Between a welding robot's tool plate and the collar that grips its torch we need a rigid arm. The torch runs along z through the origin, which is the centre of the plate's outer face.

At the plate: two M5 screws come up through it at (40, ±7), and two 4 mm pins at (31.5, ±9) stand 5 proud. The heads of the plate's own screws, 10 mm of room each, are at (23.7, ±23.7) and must stay reachable.

At the collar: a flat back at x = 27, from 71 to 105 up, with two M4 threads at y = ±7, 81 up, and two 4 mm pins on the centre line, 76 and 97 up, standing 5 proud.

As far as the collar reaches, the torch is at most 30 mm thick. Its nozzle ends 399 up, and the wrist can press it against a workpiece with 130 N. A changed collar must return to the same place. 400 a year.

Stiffness and repeatable location matter here, so I mill the arm in one piece from 6061-T6 plate. Lying on its side, the whole profile is cut in one pass round. Screw and pin holes follow from three sides.

The profile is a C. A foot and a head reach in to x = 27, and the web between them is 18 mm thick, from x = 32 to 50, which keeps 17 mm from the thickest part of the torch. Width is 28 mm, leaving nearly 5 mm beside the plate's screw heads.

The web is weakest just above the foot, 16 mm up. There 130 N × 383 mm = 50 N m, and 50,000 / (28 × 18² / 6) gives 33 MPa, low for this alloy.

Pins locate both ends and screws only clamp. The pin holes are reamed 0.02 over size, so that parts slip on and return to place. The M4 screws enter from the outer face, with their heads sunk 6 mm.

The model, in CadQuery:

```python
"""Torch holder. The origin is the centre of the plate's inner face, so z is 13 (MOUNT_T) more than the height above its outer face."""

import math
import cadquery as cq

SLIP = 0.02  # a hole over its dowel
PITCH = {3: 0.5, 4: 0.7, 5: 0.8, 6: 1, 8: 1.25, 10: 1.5, 12: 1.75}
CLEARANCE = {3: 3.4, 4: 4.5, 5: 5.5, 6: 6.6, 8: 9, 10: 11, 12: 13.5}
HEAD = {3: (5.5, 2.5), 4: (7, 3), 5: (8.5, 4), 6: (10, 5), 8: (13, 6), 10: (16, 8), 12: (18, 10)}  # ISO 4762: across, key
POINT = 0.3  # a drill's point, in diameters

MOUNT_T = 13
HOLDER_X, HOLDER_W, HOLDER_L = (32, 50), 28, 118
CLAMP_H = 34
CLAMP_BACK = 27
HOLDER_SCREWS = [(40, y, MOUNT_T) for y in (-7, 7)]
COLLAR_SCREWS = [(y, 0) for y in (-7, 7)]
HOLDER_DOWELS = [(CLAMP_BACK + 4.5, y, MOUNT_T) for y in (-9, 9)]
COLLAR_DOWELS = [(CLAMP_BACK, 0, HOLDER_L - z) for z in (29, 8)]


def turned(profile):
    """A body of revolution about z from (radius, z) corners."""
    return cq.Workplane("XZ").polyline(profile).close().revolve(360, (0, 0), (0, 1))


def threaded_hole(size, length, grip):
    """A blind tapped hole, up from z = 0; grip is from the head to the start of the thread."""
    r, core = size / 2, round(size - PITCH[size], 1) / 2
    end = math.ceil(length - grip + 1.6 * PITCH[size])
    floor = end + math.ceil(2 * PITCH[size])
    return turned([(0, -0.5), (r, -0.5), (r, end), (core, end), (core, floor), (0, floor + 2 * core * POINT)])


def reamed_hole(d, depth):
    """A blind hole for a pin, up from z = 0, with the drill's end beyond it."""
    r, drill = d / 2, round(d) - 0.2
    return turned([(0, -0.5), (r, -0.5), (r, depth), (drill / 2, depth), (drill / 2, depth + 1), (0, depth + 1 + POINT * drill)])


(x0, x1), top = HOLDER_X, HOLDER_L - CLAMP_H
outline = [
    (x0, MOUNT_T + 16),
    (CLAMP_BACK, MOUNT_T + 8),
    (CLAMP_BACK, MOUNT_T),
    (x1, MOUNT_T),
    (x1, HOLDER_L - 16),
    (x1 - 16, HOLDER_L),
    (CLAMP_BACK, HOLDER_L),
    (CLAMP_BACK, top),
    (x0, top - 8),
]

holder = (
    cq.Workplane("XZ")
    .polyline(outline)
    .close()
    .extrude(HOLDER_W / 2, both=True)
    .edges("|Y")
    .filter(lambda e: abs(e.Center().x - x0) < 0.01)
    .fillet(10)
)

# collar screws, with their heads sunk 6 into the front
holder = (
    holder.faces(">X")
    .workplane(origin=(x1, 0, HOLDER_L - 24))
    .pushPoints(COLLAR_SCREWS)
    .cboreHole(CLEARANCE[4], HEAD[4][0] + 1.5, 6)
)

screw_hole = threaded_hole(5, 16, MOUNT_T - 6)
for place in HOLDER_SCREWS:
    holder = holder.cut(screw_hole.translate(place))

dowel_hole = reamed_hole(4 + SLIP, 10 / 2 + 1)
for place in HOLDER_DOWELS:
    holder = holder.cut(dowel_hole.translate(place))
for place in COLLAR_DOWELS:
    holder = holder.cut(dowel_hole.rotate((0, 0, 0), (0, 1, 0), 90).translate(place))

result = holder
```
